An astronaut figure wears a decorative jetpack made of two shells, and this is the shell that faces away from its back. Measure z up the tanks from the nozzles' ends and y outward from the seam between the shells, in mm.

1. The inner shell meets it at y 0. Its outline there is two tanks of radius 8.4 at x ±9.2, with domed tops ending at z 29.4 and nozzles of radius 7.6.
2. A 2 x 8 screw comes from inside the figure on each tank's axis, at z 18.2. Its head bears at y -11.6. The inner shell has a socket of 4.7 there, with its floor at y -8.
3. No fastener may show from behind.
4. It is handled like a toy, but carries no working load.
5. Quantity: 100,000 a year.

With no fastener allowed on the visible side, the shell has to be pulled on from within. Each tank has a long boss that crosses the seam and ends at y -8, in the inner shell's socket. One screw per tank then clamps figure, inner shell and outer shell together, with 4.4 mm of its length, point included, in the boss.

The boss is 4.3 mm at its tip and widens toward the wall. Its pilot continues well past the screw, to y 6.9 (14.9 mm from the boss's tip), so that only the 1.5 mm wall is left under the visible surface. A pilot 1.4 mm shorter would end at y 5.5 and leave 2.9 mm of solid plastic, nearly twice the wall, and the surface would sink there. The boss's own wall is 1.6 mm thick at its root, so a faint mark may still show; look for it on the first mouldings.

I mould it in ABS with 1.5 mm walls. The hollow widens to follow the nozzles' flare, since a straight one would leave some 2.7 mm in the flared rims, which might sink a little. Only the rims' edges and the tanks' lower edges are still thicker, some 2 mm, and may show a faint mark. Both tanks are half round and open at the seam, so a plain two-part pull releases them. A 1.5 mm web bridges the 1.6 mm gap between the tanks and makes them one piece.

The panel lines and the small window on each tank are 0.5 mm deep, which leaves 1 mm of wall.

CAD program (build123d, mm):

```python
"""Jetpack outer."""

from functools import cache
from itertools import pairwise
from math import radians, sqrt, tan
from build123d import *

FRONT, REAR = -1, 1
DRAFT = 0.7  # ribs, bosses and bores
PILOT = 1.6
CLEAR = 2.4
BOSS = 4.4
SEAT = 1.5
SPIGOT_PLAY = 0.3
TANK_X = 9.2
TANK_R = 8.4
TANK_WALL = 1.5
TANK_FOOT = 3.9
TANK_H = 21
NOZZLE_R, THROAT_R = 7.6, 6
TANK_LINE = [(-9, 10.3), (-6, 10.3), (-3.2, 14), (3.2, 14), (6, 10.3), (9, 10.3)]
TANK_WINDOW_Z, TANK_WINDOW = 9.2, (5, 2.3)
MOUNT_Z = 18.2
MOUNT_Y = -9.5
MOUNT_W = 8
MOUNT_H = 9
X, Y, Z = Vector(1, 0, 0), Vector(0, 1, 0), Vector(0, 0, 1)


def outline(points):
    """A closed sketch. A point of four numbers is an arc through the first two to the last two; an odd number after these is the radius of its corner."""
    corners = [point[:len(point) // 2 * 2] for point in points]
    with BuildSketch() as sketch:
        with BuildLine():
            for a, b in pairwise([*corners, corners[0]]):
                ThreePointArc(a[-2:], b[:2], b[2:]) if len(b) == 4 else Line(a[-2:], b)
        make_face()
        for *_, x, y, radius in (point for point in points if len(point) % 2):
            fillet(sketch.vertices().sort_by_distance((x, y, 0))[0], radius)
    return sketch.sketch


def turned(points, way=Z, at=(0, 0, 0)):
    """An outline of (radius, height) revolved about an axis."""
    out = X if abs(way.X) < 0.5 else Z
    with BuildPart() as body:
        with BuildSketch(Plane(at, x_dir=out, z_dir=out.cross(way))):
            add(outline(points))
        revolve(axis=Axis(at, way))
    return body.part


def peg(at, way, d, length, draft=DRAFT):
    """A round boss or hole of diameter d at its tip, which widens along the way."""
    plane = Plane(at, x_dir=X if way.Z else Z, z_dir=way)
    return Solid.make_cone(d / 2, d / 2 + length * tan(radians(draft)), length, plane) if draft else Solid.make_cylinder(d / 2, length, plane)


def rib(at, way, w, h, length, draft=DRAFT):
    """A rib or notch of w (along x) by h at its tip, which widens along the way."""
    grow = 2 * length * tan(radians(draft))
    with BuildPart() as body:
        with BuildSketch(Plane(Vector(at) + way * length, x_dir=X, z_dir=-way)):
            Rectangle(w + grow, h + grow)
        extrude(amount=length, taper=draft)
    return body.part


def beyond(at, way, reach=150):
    """All that lies past a plane."""
    return Solid.make_box(2 * reach, 2 * reach, reach, Plane(at, z_dir=way).shift_origin(Plane(at, z_dir=way).from_local_coords((-reach, -reach, 0))))


def lines(paths, width):
    """Narrow bands along open paths."""
    with BuildSketch() as sketch:
        for a, b in (pair for path in paths for pair in pairwise(path)):
            step = Vector(b) - Vector(a)
            with Locations(Vector(a) + step / 2):
                Rectangle(step.length + width / 2, width, rotation=X.get_signed_angle(step, Z))
    return sketch.sketch


def pilot(at, way, depth, d=PILOT):
    """The hole for a tapping screw, with lead-in and draft; past the screw it cores out the boss."""
    r = d / 2
    return turned([(0, -0.2), (r + 0.4, -0.2), (r, 0.3), (r - depth * tan(radians(0.55)), depth), (0, depth)], way, at)


def tank_form(t):
    """A tank and its nozzle, t inside their skin; the hollow follows the nozzle's flare."""
    r = TANK_R - t
    nozzle = [(0, t - 0.2), (NOZZLE_R - 1.3 * t, t), (THROAT_R - t, TANK_FOOT - 0.2 - 0.3 * t), (THROAT_R - t, TANK_FOOT + t)] if t else [(0, -0.2), (NOZZLE_R, 0.1), (NOZZLE_R, 1.3), (THROAT_R, TANK_FOOT - 0.2)]
    return turned([*nozzle, (r - 0.5, TANK_FOOT + 0.1 + t), (r, TANK_FOOT + 0.7 + t), (r, TANK_H), (r * sqrt(0.5), TANK_H + r * sqrt(0.5), 0, TANK_H + r)])


def jetpack_shell(side):
    with BuildPart() as grooves:
        with BuildSketch(Plane.XZ):
            add(lines([TANK_LINE], 0.8))
            if side == REAR:
                with Locations((0, TANK_WINDOW_Z)):
                    Rectangle(*TANK_WINDOW)
        extrude(amount=12, both=True)
        Cylinder(TANK_R - 0.5, 60, mode=Mode.SUBTRACT)
    with BuildPart() as tank:
        add(tank_form(0))
        add(grooves.part, mode=Mode.SUBTRACT)
        if side == FRONT:
            add(rib((0, MOUNT_Y, MOUNT_Z), Y, MOUNT_W, MOUNT_H, 3.7))
        add(tank_form(TANK_WALL), mode=Mode.SUBTRACT)
        add(beyond((0, 0, 0), -Y * side), mode=Mode.SUBTRACT)
        if side == FRONT:  # the screw's hole, and the socket for the outer shell's boss
            add(peg((0, MOUNT_Y + SEAT, MOUNT_Z), Y, BOSS + SPIGOT_PLAY, 3.7, 5), mode=Mode.SUBTRACT)
            add(peg((0, MOUNT_Y - 1, MOUNT_Z), Y, CLEAR, 4, 0), mode=Mode.SUBTRACT)
        else:
            add(peg((0, MOUNT_Y + SEAT, MOUNT_Z), Y, BOSS - 0.1, TANK_R - MOUNT_Y - SEAT - 1, 0.55))
            add(pilot((0, MOUNT_Y + SEAT, MOUNT_Z), Y, TANK_R - TANK_WALL - MOUNT_Y - SEAT), mode=Mode.SUBTRACT)  # leaves only the wall, which would sink over a thicker lump
    with BuildPart() as shell:
        with GridLocations(2 * TANK_X, 1, 2, 1):
            add(tank.part)
        add(rib((0, side * 1.5, (TANK_H + TANK_FOOT + 1) / 2), -Y * side, 3, TANK_H - TANK_FOOT - 1, 1.5))
    return shell.part


@cache
def make_jetpack_outer():
    return jetpack_shell(REAR)


result = make_jetpack_outer()
```
